- Duct and motor mount of a cabinet filter fan. Datum: fan axis; z 0 is this part's front face, rearward positive.
- Passes a 291 mm square hole.
- Fan: 250 mm blades centred at z 52, 1.75 kg, 2,500 rpm; motor foot at z 88, four M4 on a 58 mm circle; four leads, 5.6 mm across together, leave rearward 36.4 mm from the axis, 33° anticlockwise from a screw as seen from behind, and must stay off the blades.
- Frame in front: four barbed hooks on the diagonals, 8 mm wide (14 at the foot), catching 180 mm from the axis with a 2.55 mm grip; lugs in pairs 46 mm apart, inner faces 139.9 mm out.
- Guard behind, seated at z 104.5, with hooks on the same diagonals.
- Also carries a capacitor, 30 × 52 mm with M8 stud, and a terminal with two 2.9 mm screws 29 mm apart.
- V-0; 20,000 a year.

A round duct between two 284 mm square plates leaves the corners free, and one of them takes capacitor and terminal outside the air stream. It is injection-moulded in PC-ABS V0: two cores meet in the bore, and four diagonal slides form the waist, so ribs and bosses lie along those slides.

The throat clears the blade tips by about 2.3 mm and flares toward both plates. Eight struts hold a 3 mm seat behind the rotor. They are 16.5 mm deep at the seat and 24.5 mm at the duct. Whirl at running speed is to be tested.

One strut is widened to 12 mm around an 8 mm channel. The leads lie in it, behind a floor that parts them from the blades, tied round three bars, and leave over a 1.5 mm radius bead.

The plates thin to about 2.6 mm at the hook windows, which the barbs grip without play. Notches in the plates' edges take the lugs.

CAD program (CadQuery, mm):

```python
"""Fan housing.

Here z is counted from 40 mm in front of the part's front face, which so lies at z = BASE_Z.
u runs out from the axis along a diagonal, v across it.
"""

from math import cos, log, radians, sin, sqrt, tan
import cadquery as cq


def turn(angle):
    """A turn about the fan's axis."""
    return cq.Location((0, 0, 0), (0, 0, 1), angle)


WALL = 2.5
DRAFT = 1
CORNERS = [turn(45 + 90 * k) for k in range(4)]
BASE_Z = 40
PLATE, PLATE_CORNER, PLATE_T, PLATE_TIP = 284, 2.5, 3.2, 2.4
REAR_Z = 144.5
BORE_R = 127
DUCT_R = BORE_R + WALL
DUCT_START = 25  # the angle at which the duct's sections begin
BORE = [[(BASE_Z, 135.5, 168), (47.5, 132, 148.5), (61, 128, 130.5), (72, 126.5, 126.5)], [(120, 126.5, 126.5), (134, 131, 147), (REAR_Z, 135.5, 168.5)]]
SKIN = [[(41.5, 138, 172), (49.5, 134, 150), (62, 130.5, 133), (72, 129, 129)], [(118.5, 129, 129), (132.5, 133.5, 150), (143, 138, 172)]]
MID_WALL = [[(z, half + 1, diagonal + 1) for z, half, diagonal in rows] for rows in BORE]
NOTCH_X, NOTCH_W, PRY_W = 139.5, 63, 22
EYE_U0, EYE_U1, EYE_W, EYE_R = 173, 180, 16, 1  # windows for the hooks
RIB_V, RIB_W, RIB_R = -13.5, 3.4, 1
RIB = [(172, 45), (150, 52), (135, 63), (132, 74), (132, 117), (172, 139.5)]  # its crest, in u and z
STRUTS, STRUT_ANGLE, STRUT_OFFSET, STRUT_W, STRUT_Z = 8, 152, -35, 4.2, 120
STRUT_PLACES = [turn(STRUT_ANGLE + 360 / STRUTS * k) * cq.Location((0, STRUT_OFFSET, 0)) for k in range(STRUTS)]
CHANNEL_W, LEADS_IN = 8, 10  # the first strut carries the motor's leads
EXIT_X, EXIT_L, EXIT_W, EXIT_R = 143, 15, 7, 1  # they leave by a slot in the outlet's flare
BEAD_R, BEAD_Z = 1.5, 133.8  # a round bead on the edge that they turn over
TIES, TIE_START, TIE_PITCH = 3, 45, 34  # 2.5 mm cable ties hold them on the channel's floor
TIE_X = [TIE_START + k * TIE_PITCH for k in range(TIES)]
TIE_BAR, TIE_SLOT_L, TIE_SLOT_W = 3, 4, 2  # each goes round a bar between two slots
SEAT_R, SEAT_Z, SEAT_T, SEAT_HOLE = 48, 128, 3, 8
STRUT_R0, STRUT_R1 = SEAT_R + 2, BORE_R - 5  # between these radii the struts grow deeper
WIRING, SPARE = 135, 225  # the diagonals with the terminal and with the spare bosses
DECK_Z, DECK_R, DECK_EDGE, CAP_U, CAP_V, CAP_HOLE = 52, 134, 1.5, 149, 22, 8.5  # the capacitor's platform
LOOP_U, LOOP_V, LOOP_L, LOOP_W, LOOP_H = 156, -8, 7, 2.4, 4  # eye for the supply cable's tie
BOSS_D, PILOT = 6.5, 2.3
SPARE_U, SPARE_V, SPARE_Z = 134, (-27, 13), (76, 108)
MOTOR_PCD = 58
MOTOR_SCREWS = [corner * cq.Location((MOTOR_PCD / 2, 0, 0)) for corner in CORNERS]
CAP_D = 30
TERM_U, TERM_V, TERM_Z = 136.5, -16, 90
TERM_EARS = 29
BOSSES = [(WIRING, TERM_U, TERM_V + side * TERM_EARS / 2, TERM_Z) for side in (1, -1)] + [(SPARE, SPARE_U, v, z) for v in SPARE_V for z in SPARE_Z]


def placed(body, place):
    return cq.Workplane(obj=body.val().moved(place))


def trapezoid(foot, height, angle, x=0, y=0):
    """The corners of a trapezoid whose foot is centred on x, y; with a negative height it hangs down."""
    tip = foot / 2 - abs(height) / tan(radians(angle))
    return [(x - foot / 2, y), (x + foot / 2, y), (x + tip, y + height), (x - tip, y + height)]


def duct(radius, flares):
    """A round throat with a flare at each end, whose sections fill out from a circle toward a square."""
    throat = cq.Solid.makeCone(radius + 0.8, radius - 0.2, REAR_Z - BASE_Z - 5)
    body = cq.Workplane(obj=throat.moved(cq.Location((0, 0, flares[0][0][0] + 1), (0, 0, 1), DUCT_START)))
    rays = [(cos(radians(DUCT_START + angle)), sin(radians(DUCT_START + angle))) for angle in range(0, 360, 10)]
    for rows in flares:
        sections = []
        for z, half, diagonal in rows:
            power = log(2) / log(sqrt(2) * half / diagonal)
            points = []
            for x, y in rays:
                reach = half / (abs(x) ** power + abs(y) ** power) ** (1 / power)
                points.append(cq.Vector(x * reach, y * reach, z))
            edge = cq.Edge.makeSpline(points, periodic=True, parameters=range(len(rays) + 1))
            sections.append(cq.Wire.assembleEdges([edge]))
        body = body.union(cq.Workplane(obj=cq.Solid.makeLoft(sections)))
    return body


def deck(grow, z0, z1):
    """The capacitor's platform, larger by grow and drafted toward the rear."""
    outlines = []
    for z in (z0, z1):
        g = grow - (z - DECK_Z) * tan(radians(DRAFT))
        u, v0, v1 = EYE_U0 - 2 + g, RIB_V - g, CAP_V + CAP_D / 2 + WALL + g
        outline = (
            cq.Sketch()
            .polygon([(110, v0 - 0.6), (u, v0), (u, v1), (110, v1 + 1), (110, v0 - 0.6)])
            .vertices(">(1,1,0)")
            .fillet(24 + g)
        )
        outlines.append(outline.moved(cq.Location((0, 0, z))))
    return placed(cq.Workplane("XY").placeSketch(*outlines).loft(ruled=True), turn(WIRING))


def loop_eye():
    eye = (
        cq.Workplane("XZ", origin=(0, LOOP_V, 0))
        .polyline(trapezoid(LOOP_L, WALL + LOOP_H, 80, LOOP_U, DECK_Z - WALL))
        .close()
        .extrude(LOOP_W / 2, both=True)
    )
    return placed(eye, turn(WIRING))


def strut_fronts():
    """The room in front of the motor's seat and its struts."""
    return (
        cq.Workplane("XZ")
        .polyline([(0, 0), (PLATE, 0), (PLATE, STRUT_Z), (STRUT_R1, STRUT_Z), (STRUT_R0, SEAT_Z), (0, SEAT_Z)])
        .close()
        .revolve(360, (0, 0, 0), (0, 1, 0))
    )


def lead_slots():
    """The openings in the channel's floor: a pair for each cable tie, and the leads' way out."""
    rise = REAR_Z - STRUT_Z
    grow = rise * tan(radians(DRAFT / 2))
    way_out = [
        cq.Sketch()
        .rect(EXIT_L + 2 * g, EXIT_W + 2 * g)
        .vertices()
        .fillet(EXIT_R + g)
        .moved(cq.Location((EXIT_X + EXIT_L / 2, 0, z)))
        for g, z in ((0, 0), (grow, rise))
    ]
    slots = cq.Workplane("XY").placeSketch(*way_out).loft()
    for x in TIE_X:
        for side in (1, -1):
            slots = slots.union(
                cq.Workplane("XY", origin=(x, side * (TIE_BAR + TIE_SLOT_W) / 2, 0))
                .rect(TIE_SLOT_L, TIE_SLOT_W)
                .workplane(offset=rise)
                .rect(TIE_SLOT_L + 2 * grow, TIE_SLOT_W + 2 * grow)
                .loft()
            )
    return placed(slots, STRUT_PLACES[0] * cq.Location((0, 0, STRUT_Z)))


outline = cq.Workplane("XY").rect(PLATE, PLATE).extrude(2 * WALL).edges("|Z").chamfer(PLATE_CORNER)
for wide, x in ((NOTCH_W, NOTCH_X), (PRY_W, NOTCH_X - 1)):
    notch = (
        cq.Workplane("XY")
        .polyline([(PLATE / 2 - q, p) for p, q in trapezoid(wide, PLATE / 2 - x, 42)])
        .close()
        .extrude(2 * WALL)
    )
    for k in range(4):
        outline = outline.cut(placed(notch, turn(90 * k)))
window = (
    cq.Workplane("XY", origin=((EYE_U0 + EYE_U1) / 2, 0, 0))
    .rect(EYE_U1 - EYE_U0, EYE_W)
    .extrude(2 * WALL)
    .edges("|Z")
    .fillet(EYE_R)
)
for corner in CORNERS:
    outline = outline.cut(placed(window, corner))
plate = (  # drafted toward the corners
    cq.Workplane("XY")
    .polygon(4, 2 * PLATE)
    .workplane(offset=PLATE_TIP)
    .polygon(4, 2 * PLATE)
    .workplane(offset=PLATE_T - PLATE_TIP)
    .polygon(4, 1.1 * PLATE)
    .loft(ruled=True)
    .intersect(outline)
)

rib = (
    cq.Workplane("XZ", origin=(0, RIB_V, 0))
    .spline(RIB[:4], tangents=[(-3, 0.6), (0, 1)])
    .lineTo(*RIB[4])
    .lineTo(*RIB[5])
    .lineTo(RIB[-1][0], REAR_Z - 1)
    .lineTo(120, REAR_Z - 1)
    .lineTo(120, BASE_Z + 1)
    .lineTo(RIB[0][0], BASE_Z + 1)
    .close()
    .extrude(RIB_W, both=True)
    .intersect(
        cq.Workplane("XY")
        .polyline([(120 + q, RIB_V + p) for p, q in trapezoid(RIB_W, 60, 89.4)])
        .close()
        .extrude(REAR_Z)
    )
)
rib = (
    rib.edges()
    .filter(lambda e: e.Center().x > DUCT_R and BASE_Z + 2 < e.Center().z < REAR_Z - 2 and abs(e.Center().y - RIB_V) > RIB_W / 4)
    .fillet(RIB_R)
)

deck_corner = cq.Vertex.makeVertex(EYE_U0, 2 * CAP_V, DECK_Z).moved(turn(WIRING))
platform = (
    deck(0, BASE_Z + 1, DECK_Z)
    .faces(">Z")
    .edges()
    .sort(lambda e: e.distance(deck_corner))[:3]
    .fillet(DECK_EDGE)
)

# motor seat and struts
strut = (
    cq.Workplane("YZ", origin=(20, 0, 0))
    .polyline(trapezoid(STRUT_W, REAR_Z - STRUT_Z, 89.4, 0, STRUT_Z))
    .close()
    .extrude(160)
    .cut(
        cq.Workplane("YZ", origin=(20, 0, 0))
        .polyline(trapezoid(1.5, -2, 87, 0, REAR_Z))
        .close()
        .extrude(160)
    )
)
channel = (
    cq.Workplane("YZ", origin=(20, 0, 0))
    .polyline(trapezoid(CHANNEL_W + 4, REAR_Z - STRUT_Z, 89.4, 0, STRUT_Z))
    .close()
    .extrude(160)
)
spider = placed(channel, STRUT_PLACES[0])
for place in STRUT_PLACES[1:]:
    spider = spider.union(placed(strut, place))
seat_h = REAR_Z - SEAT_Z
pocket_h = seat_h - SEAT_T
slope = tan(radians(DRAFT))
spider = spider.union(
    cq.Workplane(obj=cq.Solid.makeCone(SEAT_R, SEAT_R - seat_h * slope, seat_h, cq.Vector(0, 0, SEAT_Z)))
).cut(
    cq.Workplane(obj=cq.Solid.makeCone(SEAT_R - WALL - pocket_h * slope, SEAT_R - WALL, pocket_h, cq.Vector(0, 0, SEAT_Z + SEAT_T)))
)
trough = (
    cq.Workplane("YZ", origin=(15, 0, 0))
    .polyline(trapezoid(CHANNEL_W, STRUT_Z - REAR_Z, 89.4, 0, REAR_Z))
    .close()
    .extrude(170)
)
spider = spider.cut(placed(trough, STRUT_PLACES[0]).cut(strut_fronts().translate((0, 0, SEAT_T))))
bead = (
    cq.Workplane("XZ", origin=(EXIT_X - BEAD_R, 0, BEAD_Z - WALL))
    .slot2D(2 * WALL + 2 * BEAD_R, 2 * BEAD_R, 90 - DRAFT)
    .extrude(CHANNEL_W / 2 + 1, both=True)
)
spider = (
    spider.union(placed(bead, STRUT_PLACES[0]))
    .cut(strut_fronts())
    .intersect(duct(BORE_R + 1, MID_WALL))
    .cut(cq.Workplane("XY").circle(SEAT_HOLE / 2).extrude(REAR_Z))
)
for place in MOTOR_SCREWS:
    spider = spider.cut(placed(cq.Workplane("XY").circle(4.5 / 2).extrude(REAR_Z), place))
leads_hole = cq.Workplane("XY").center(LEADS_IN, 0).circle(CHANNEL_W / 2).extrude(REAR_Z)
spider = spider.cut(placed(leads_hole, STRUT_PLACES[0]))

# the platform runs on into the bell
recess = deck(-0.5, DECK_Z, 70).cut(cq.Workplane("XY").circle(DECK_R).extrude(REAR_Z))

bore = (
    duct(BORE_R, BORE)
    .cut(deck(1.5, DECK_Z - WALL, 70).cut(cq.Workplane(obj=cq.Solid.makeCone(DECK_R - 1.5, DECK_R - 3, 80))))
    .union(deck(-WALL, BASE_Z, DECK_Z - WALL))
)

housing = (
    duct(DUCT_R, SKIN)
    .union(plate.translate((0, 0, BASE_Z)))
    .union(placed(plate, cq.Location((0, 0, REAR_Z), (1, 0, 0), 180)))
    .union(platform)
    .cut(recess)
)
for corner in CORNERS:
    housing = housing.union(placed(rib, corner))
loop = (
    cq.Workplane("XZ", origin=(LOOP_U, LOOP_V, DECK_Z))
    .polyline([(-26, 0), (10, 0), (10, 1.5), (5, 2), (3, LOOP_H + 1.5), (-26, LOOP_H + 2)])
    .close()
    .extrude(LOOP_W / 2, both=True)
    .edges("|Y")
    .filter(lambda e: LOOP_U < e.Center().x < LOOP_U + 8)
    .fillet(2)
)
housing = housing.union(placed(loop, turn(WIRING)))
for angle, u, v, z in BOSSES:
    place, high = turn(angle) * cq.Location((u, v, z)), u - sqrt(DUCT_R**2 - v * v)
    outward = cq.Vector(1, 0, 0)
    boss = cq.Solid.makeCone(BOSS_D / 2 + 0.2, BOSS_D / 2, high + 2, cq.Vector(-high - 2, 0, 0), outward)
    pilot = cq.Solid.makeCylinder(PILOT / 2, high + 0.8, cq.Vector(-high - 0.8, 0, 0), outward)
    housing = housing.union(cq.Workplane(obj=boss.moved(place))).cut(cq.Workplane(obj=pilot.moved(place)))
cap_hole = cq.Workplane("XY", origin=(CAP_U, CAP_V, DECK_Z - WALL)).circle(CAP_HOLE / 2).extrude(WALL)
housing = (
    housing.cut(bore)
    .cut(loop_eye())
    .cut(placed(cap_hole, turn(WIRING)))
    .union(spider)
    .cut(lead_slots())
)

result = housing
```
